An inspection camera tilts between the two cheeks of a fork, on a hollow pivot at each side. Design one pivot for both sides; 200 a year.

Distances run along the tilt axis from the camera's centre.
- Camera shell, aluminium: outer face at 25; port, its mouth chamfered 0.4 mm, bored 10.5 mm down to 21.8, then threaded M10 x 0.75 down to 17.5.
- Cheek: O-ring of 15 x 1.5 from 26.3 to 28.2, then a 15 x 24 x 5 bearing up to 33.5. A washer, 15 x 18, lies on the bearing's inner ring: on the gear's side a shim 0.7 mm thick, on the other a wave washer of 0.25 mm sheet, 1.2 high when free and pressed to 0.7, which preloads both bearings.
- Tilt gear, on one side only: 4 mm wide from 35.2, with a 10 mm square hole.

The pivot goes in from outside, once the camera is in the fork. The camera's leads pass through it with their plugs, the largest a four-way JST SH. Torque reaches 0.75 N m. The shell holds air at up to 1.5 bar against water.

Everything here must run true to one axis, so thread, pilot, shoulder and journal are turned in one chucking. Stainless steel gives the O-ring a track that won't rust.

The thread only pulls. A 10.48 mm pilot centres the pivot in the port, and a shoulder stops it on the shell's face. Tightened to 6 N m it pulls with 6 / (0.2 x 0.010) = 3 kN, which puts about 48 MPa on 62 mm² of shoulder. Between pilot and thread a 9 mm neck, 1.4 long, holds a 1 mm O-ring that seals the port. The neck's 33 mm² bears 90 MPa.

The journal is 14.98 mm and slides through O-ring and bearing. An 18 mm collar, 1 thick, then comes to rest on the washer at 34.2. Outside it, a 12 mm stub milled to a 10 mm square takes the spanner, and on one side the gear. The 6.2 mm bore passes the plugs one at a time.

The model, in FreeCAD:

```python
"""Trunnion."""

import FreeCAD as App
import Part
from FreeCAD import Vector

SMALL_W = 4
CHEEK_FLOOR = 33.5
B6802 = (15, 24, 5)
JOURNAL_PLAY = 0.02
TRUNNION_THREAD, TRUNNION_PILOT, TRUNNION_NECK = (10, 0.75, 4), (10.5, 1.8), (9, 1.4)  # each ends in its length
TRUNNION_COLLAR, TRUNNION_STUB, TRUNNION_BORE = (18, 1), (12, 10), 6.2  # the bore passes a four-way JST SH plug
COLLAR_GAP = 0.7
TILT_GEAR_Z = CHEEK_FLOOR + COLLAR_GAP + TRUNNION_COLLAR[1]
BALL_H = 50


def section(*points):
    """Half of a round piece, from corners (diameter, z); a third number is that corner's chamfer."""
    outline = []
    for before, p, after in zip([points[-1], *points], points, [*points[1:], points[0]]):
        here = Vector(p[0] / 2, 0, p[1])
        if len(p) > 2:
            outline += [here + (Vector(q[0] / 2, 0, q[1]) - here).normalize() * p[2] for q in (before, after)]
        else:
            outline.append(here)
    return Part.Face(Part.makePolygon([*outline, outline[0]]))


TRUNNION_END, TRUNNION_COLLAR_Z = TILT_GEAR_Z + SMALL_W, CHEEK_FLOOR + COLLAR_GAP
PILOT_Z = BALL_H / 2 - TRUNNION_PILOT[1]
PORT_Z = PILOT_Z - TRUNNION_NECK[1]
TRUNNION_TIP = PORT_Z - TRUNNION_THREAD[2]


def make_trunnion():
    """Its pilot sets its axis in the shell, and its shoulder its depth: tightened to 6 N m, it bears 50 MPa there."""
    m, pilot, neck, band = TRUNNION_THREAD[0], TRUNNION_PILOT[0] - JOURNAL_PLAY, TRUNNION_NECK[0], TRUNNION_COLLAR[0]
    (stub, flats), d, shell = TRUNNION_STUB, B6802[0] - JOURNAL_PLAY, BALL_H / 2
    profile = section((TRUNNION_BORE, TRUNNION_TIP, 0.3), (m, TRUNNION_TIP, 0.5), (m, PORT_Z), (neck, PORT_Z), (neck, PILOT_Z), (pilot, PILOT_Z), (pilot, shell),
                      (d, shell, 0.3), (d, TRUNNION_COLLAR_Z), (band, TRUNNION_COLLAR_Z), (band, TILT_GEAR_Z), (stub, TILT_GEAR_Z),
                      (stub, TRUNNION_END, 0.3), (TRUNNION_BORE, TRUNNION_END, 0.3))
    trunnion = profile.revolve(Vector(0, 0, 0), Vector(0, 0, 1), 360)
    # a square for the spanner and the gear
    square = Part.makeBox(flats, flats, SMALL_W + 1, Vector(-flats / 2, -flats / 2, TILT_GEAR_Z))
    around = Part.makeCylinder(stub, SMALL_W + 1, Vector(0, 0, TILT_GEAR_Z)).cut(square)
    return trunnion.cut(around).removeSplitter()


result = make_trunnion()
Part.show(result)
```
